- Body of the rotating floor brush in a pet-hair robot vacuum. It turns at 1,200 rpm.
- Datum: middle of the roller, on its axis.
- It carries two rubber blades, 2 mm thick, and two bristle strips with backs 1.74 mm thick and 132.8 mm long, taking turns a quarter turn apart. They reach 20.8 mm radius.
- The blades must not peel at their ends.
- An end cap is glued in at each end with a round plug, 12.3 mm across and 8 mm deep; its flange lies against the end face.
- The channel is 158.5 mm long between its walls, and each cap's flange takes 2.3 mm. At one end 5.5 mm must stay free, so that the roller can slide out of its drive.
- Peak torque 0.28 N m, from one end. Wet hair, grit, knocks from small toys.
- 60,000 a year.

A solid bar 19 mm thick would sink and cool slowly, so I core this one from both ends. The bores taper from 12.4 mm at the mouth to 10.9 mm, and a 2 mm web stays in the middle. The material is ABS, which takes glue and bonds to a moulded-on elastomer.

The core is 145 mm long, which with both flanges and the 5.5 mm for sliding out leaves about 1.7 mm at each end. Four slots, 2.3 mm deep at most and 1.2 mm at the shallowest, hold the rows: two are 2 mm wide for the blades, two 1.8 mm for the strips. They are bowed by 7 mm from end to middle, so a row meets the floor bit by bit and not all at once. About 1.1 mm of wall is left under them at the thinnest.

Near each end a groove 3 mm wide and 1.5 mm deep runs round the core. Rubber fills it as a ring and ties the blades' ends down. The slots' sides are straight along the draw, so two halves and two side slides release them.

CAD program (CadQuery, mm):

```python
"""Roller core."""

import math
import cadquery as cq

DRAFT = 0.6  # degrees, on the bores; slots and grooves have none
CORE_R = 9.5
CORE_L = 145
SLOT_Z = 7.2
ROW_BOW = 3.5
BLADE_T, BLADE_RING, STRIP_L = 2, (68, 71, 8), 133  # the blades' rings: from, to and inner radius


def row(t, z0, z1, length=CORE_L):
    """A bowed row along the roller, t thick."""
    x = CORE_L / 2
    return (
        cq.Workplane("XY", origin=(0, 0, z0))
        .moveTo(-x, ROW_BOW - t / 2)
        .threePointArc((0, -t / 2 - ROW_BOW), (x, ROW_BOW - t / 2))
        .lineTo(x, ROW_BOW + t / 2)
        .threePointArc((0, t / 2 - ROW_BOW), (-x, ROW_BOW + t / 2))
        .close()
        .extrude(z1 - z0)
        .intersect(cq.Workplane("XY").box(length, 30, 30))
    )


start, end, inner = BLADE_RING
half_l = CORE_L / 2
bore_r = 10.9 / 2  # at the web in the middle
mouth_r = bore_r + (half_l - 1) * math.tan(math.radians(DRAFT))

# half the core, with its bore and blade ring, turned about the roller's axis
core = (
    cq.Workplane("XY")
    .polyline([
        (0, 0),
        (1, 0),
        (1, bore_r),
        (half_l, mouth_r),
        (half_l, CORE_R),
        (end, CORE_R),
        (end, inner),
        (start, inner),
        (start, CORE_R),
        (0, CORE_R),
    ])
    .close()
    .revolve(360, (0, 0, 0), (1, 0, 0))
)
core = core.union(core.mirror("YZ"))

strip_slot = row(1.8, SLOT_Z, CORE_R + 1, STRIP_L)
for way in (0, 180):
    core = core.cut(strip_slot.rotate((0, 0, 0), (1, 0, 0), way))

blade_slot = row(BLADE_T, SLOT_Z, CORE_R + 1, 2 * end)
for way in (90, 270):
    core = core.cut(blade_slot.rotate((0, 0, 0), (1, 0, 0), way))

result = core
```
